- Keeps a receiver antenna upright at the tail of a long-range drone.
- The antenna has a round sleeve 4 mm in diameter. It's pushed in by hand, must stay put in flight and weighs a few grams.
- The holder shares one M3 button-head screw, head 5.7 mm across, tightened to 0.2 N·m. The screw has 2 mm of length to spare for it.
- Datum: the screw's axis, at the face the holder lies on. The plates below end 9 mm to the side and 6 mm to the rear. The antenna should pass them on the outside and be held above and below that face, at points well apart.
- Another antenna's mast rises on the inner side, with its axis 12 mm from the screw's, and leans 45° to the rear. At the face the holder lies on, the mast's flared foot comes within 4 mm of the screw's axis.
- 500 a year, so no money for tools.

At 500 a year with no tooling I sinter it in PA12. It's built standing, so that the clips bend within the layers and not across them.

An eye 2 mm thick goes under the screw head. From there an arm 5 mm high, hollowed round the head, runs out past the plates to an upright bar 5 mm in diameter and 34 mm long. The bar reaches from 18.5 mm below the face to 15.5 mm above it. A clip at each end, 7 mm long, holds the sleeve 9 mm to the side and 11 mm to the rear of the screw.

The clips have a 3.7 mm bore, so they stay sprung on the 4 mm sleeve, and a 3.4 mm gap with a flared mouth to push it through. PA12 is stiff, so a 1 mm slit splits each clip's stem and lets the jaws flex further back. The grip is to be tested.

The model, in OpenSCAD:

```openscad
// Upright antenna holder. About its screw, with the eye's underside on z = 0.

$fn = 96;
eps = 0.01;

M3_CLEAR = 3.2;
EYE_D = 7.5;
EYE_T = 2;
HEAD_ROOM_D = 6.5;

// they snap over a 4 mm sleeve, and stay sprung on it
CLIP_D = 6;
CLIP_BORE = 3.7;
CLIP_GAP = 3.4;
CLIP_MOUTH = 4.4;
CLIP_L = 7;

// from its screw
UPRIGHT_BAR = [16, 6];
UPRIGHT_CLIP = [9, 11];

UPRIGHT_BAR_D = 5;
UPRIGHT_WEB = 4;
UPRIGHT_ARM_H = 5;
UPRIGHT_SPAN = 34;
UPRIGHT_MID = -1.5;
UPRIGHT_BEVEL = 5;
UPRIGHT_STEP = 1.5;  // from the screw to where the arm rises round its head
CLIP_STEM = 3;
CLIP_SLIT_W = 1;
CLIP_SLIT_L = 5.5;

foot = UPRIGHT_MID - UPRIGHT_SPAN / 2;
top = UPRIGHT_MID + UPRIGHT_SPAN / 2;
arm_length = norm(UPRIGHT_BAR);
arm_angle = atan2(UPRIGHT_BAR.y, UPRIGHT_BAR.x);
stem = UPRIGHT_CLIP - UPRIGHT_BAR;
opening = atan2(stem.y, stem.x);

// Slot along X, between the centres of its round ends.
module slot(from, to, width) {
    hull()
        for (x = [from, to])
            translate([x, 0])
                circle(d = width);
}

// Bore and flared mouth of an antenna clip, open toward +X, and the slit behind them.
module clip_mouth() {
    lip = CLIP_BORE / 2;
    rim = CLIP_D / 2;
    circle(lip);
    polygon([
        [0, -CLIP_GAP / 2],
        [lip, -CLIP_GAP / 2],
        [rim, -CLIP_MOUTH / 2],
        [rim + eps, -CLIP_MOUTH / 2],
        [rim + eps, CLIP_MOUTH / 2],
        [rim, CLIP_MOUTH / 2],
        [lip, CLIP_GAP / 2],
        [0, CLIP_GAP / 2]
    ]);
    slot(-CLIP_SLIT_L, 0, CLIP_SLIT_W);
}

// Antenna clip on its stem, which starts at the bar's axis and runs along +X.
module clip() {
    linear_extrude(CLIP_L)
        difference() {
            union() {
                slot(0, norm(stem), CLIP_STEM);
                translate([norm(stem), 0])
                    circle(d = CLIP_D);
            }
            translate([norm(stem), 0])
                clip_mouth();
        }
}

// Arm along +X, from the given distance off the screw to the bar's axis.
module arm(start, height) {
    linear_extrude(height)
        polygon([
            [start, -EYE_D / 2],
            [HEAD_ROOM_D, -EYE_D / 2],
            [arm_length, -UPRIGHT_WEB / 2],
            [arm_length, UPRIGHT_WEB / 2],
            [HEAD_ROOM_D, EYE_D / 2],
            [start, EYE_D / 2]
        ]);
}

module eye_and_arm() {
    difference() {
        union() {
            arm(0, EYE_T);
            arm(UPRIGHT_STEP, UPRIGHT_ARM_H);
            cylinder(d = EYE_D, h = EYE_T);
        }
        translate([0, 0, -eps])
            cylinder(d = M3_CLEAR, h = UPRIGHT_ARM_H + 2 * eps);
        translate([0, 0, EYE_T])
            cylinder(d = HEAD_ROOM_D, h = UPRIGHT_ARM_H - EYE_T + eps);
    }
}

// Bar about its own axis, with the clips toward +X and the bevel on its back.
module upright() {
    back = -UPRIGHT_BAR_D / 2;
    difference() {
        union() {
            translate([0, 0, foot])
                cylinder(d = UPRIGHT_BAR_D, h = UPRIGHT_SPAN);
            for (z = [foot, top - CLIP_L])
                translate([0, 0, z])
                    clip();
        }
        rotate([90, 0, 0])
            linear_extrude(UPRIGHT_BAR_D + 2 * eps, center = true)
                polygon([
                    [back - eps, top - UPRIGHT_BEVEL - eps],
                    [back + UPRIGHT_BEVEL + eps, top + eps],
                    [back - eps, top + eps]
                ]);
    }
}

union() {
    rotate(arm_angle)
        eye_and_arm();
    translate(UPRIGHT_BAR)
        rotate(opening)
            upright();
}
```
